In a toy's motor brick, this piece joins the gearmotor's short steel shaft to a plastic axle that a child pushes in from outside.

Positions are along the shaft, from the gearbox's face:
- Shaft: 3.0 mm, 2.5 mm over its flat, ending at 3.1 mm. The flat starts at 0.7 mm. A fixed boss 3.9 mm across stands 0.6 mm high round it.
- Brick's end wall: 3.4 to 4.6 mm, with a round 7.4 mm bore. Behind the wall there is room for a 10 mm circle.
- Axle: cross-shaped, 4.78 mm over the arms, arms 1.86 mm wide. Its inner end may reach in to 3.2 mm.
- A pinion on that axle starts at 6.7 mm. Its teeth push sideways with up to 10 N, centred at 8.7 mm.
- Torque: 0.012 N m running, 0.037 N m stalled.
- Pulling out the axle must not pull this piece out of the brick.
- It must go onto the shaft without harming the gearbox.
- 40,000 a year, running dry.

Acetal slides dry in the end wall and springs well enough to grip an axle, so the collar is moulded in it.

A 9.4 mm flange stays behind the wall's 7.4 mm bore, so a pull on the axle cannot draw the collar out. The 7.2 mm neck runs in that bore with 0.1 mm all round and takes the pinion's side load once the shaft gives that much.

The D bore is 3.04 mm and grips only by a crush rib opposite the flat, 0.03 mm tight, which keeps the pressing force off the gearbox low. About 2 mm of its length bears on the flat. At stall the peak pressure is 3 x 37 / (2 x 1.12²) = 44 MPa, below acetal's yield of about 65, and at running torque it is 14 MPa.

From 3.2 mm on, a cross bore takes the axle over 3.5 mm. Two jaws, 4.72 mm apart, hold it. A recess of 4.3 mm clears the gearbox's boss.

CAD program (build123d, mm):

```python
"""Collar. z = 0 is the gearbox's face. A D bore for the 3 mm shaft, a cross bore for the red axle."""

from build123d import *

CROSS_D = 4.9  # a cross bore clears the axle's flanks and two of its crests
CROSS_ARM = 1.92
JAW_D = 4.72  # two jaws spring on the other crests: a part slides along with 3 to 17 N
N20_SHAFT_D = 3
N20_FLAT = 2.5
N20_SHAFT_L = 3.1  # ordered cut down from 9.3
N20_BOSS_D = 3.9
N20_BOSS_H = 0.6
COLLAR_D = 9.4
COLLAR_NECK_D = 7.2
COLLAR_PLAY = 0.2
COLLAR_FLANGE_Z = 3.05
COLLAR_L = 6.7  # its neck stands 2.1 out of the case, behind the pinion
COLLAR_SOCKET_Z = N20_SHAFT_L + 0.1
COLLAR_BORE_PLAY = 0.04
COLLAR_GRIP = 0.03  # only at a crush rib opposite the flat: it goes on with under 30 N
COLLAR_RIB = 0.8
COLLAR_LEAD = 0.2
ON = (Align.CENTER, Align.CENTER, Align.MIN)


def cross_bore(jaws=JAW_D):
    """The jaws are the ends of the arm along x. The other arm is longer, and leaves the hub room to spring."""
    with BuildSketch() as section:
        for turn, d in ((0, jaws), (90, CROSS_D)):
            with BuildSketch(mode=Mode.PRIVATE) as arm:
                Rectangle(2 * d, CROSS_ARM, rotation=turn)
                Circle(d / 2, mode=Mode.INTERSECT)
            add(arm.sketch)
    return section.sketch


bore = (N20_SHAFT_D + COLLAR_BORE_PLAY) / 2
with BuildPart() as part:
    with Locations((0, 0, COLLAR_PLAY)):
        Cylinder(COLLAR_D / 2, COLLAR_FLANGE_Z - COLLAR_PLAY, align=ON)
    with Locations((0, 0, COLLAR_FLANGE_Z)):
        Cylinder(COLLAR_NECK_D / 2, COLLAR_L - COLLAR_FLANGE_Z, align=ON)
    chamfer([part.edges().sort_by(Axis.Z)[-1], *part.edges().filter_by(GeomType.CIRCLE).sort_by(SortBy.RADIUS)[-2:]], 0.5)
    Cylinder(N20_BOSS_D / 2 + COLLAR_PLAY, N20_BOSS_H + COLLAR_PLAY, align=ON, mode=Mode.SUBTRACT)
    with BuildSketch():
        Circle(bore)
        with Locations((0, N20_FLAT - N20_SHAFT_D / 2)):
            Rectangle(N20_SHAFT_D, N20_SHAFT_D, align=(Align.CENTER, Align.MIN), mode=Mode.SUBTRACT)
        with Locations((0, COLLAR_GRIP - N20_SHAFT_D / 2)):
            Rectangle(COLLAR_RIB, COLLAR_RIB, align=(Align.CENTER, Align.MAX), mode=Mode.SUBTRACT)
    extrude(amount=COLLAR_SOCKET_Z, mode=Mode.SUBTRACT)
    with Locations((0, 0, N20_BOSS_H + COLLAR_PLAY)):
        Cone(bore + COLLAR_LEAD, bore - COLLAR_LEAD, 2 * COLLAR_LEAD, align=ON, mode=Mode.SUBTRACT)
    extrude(Plane.XY.offset(COLLAR_SOCKET_Z) * cross_bore(), COLLAR_L, mode=Mode.SUBTRACT)

result = part.part
```
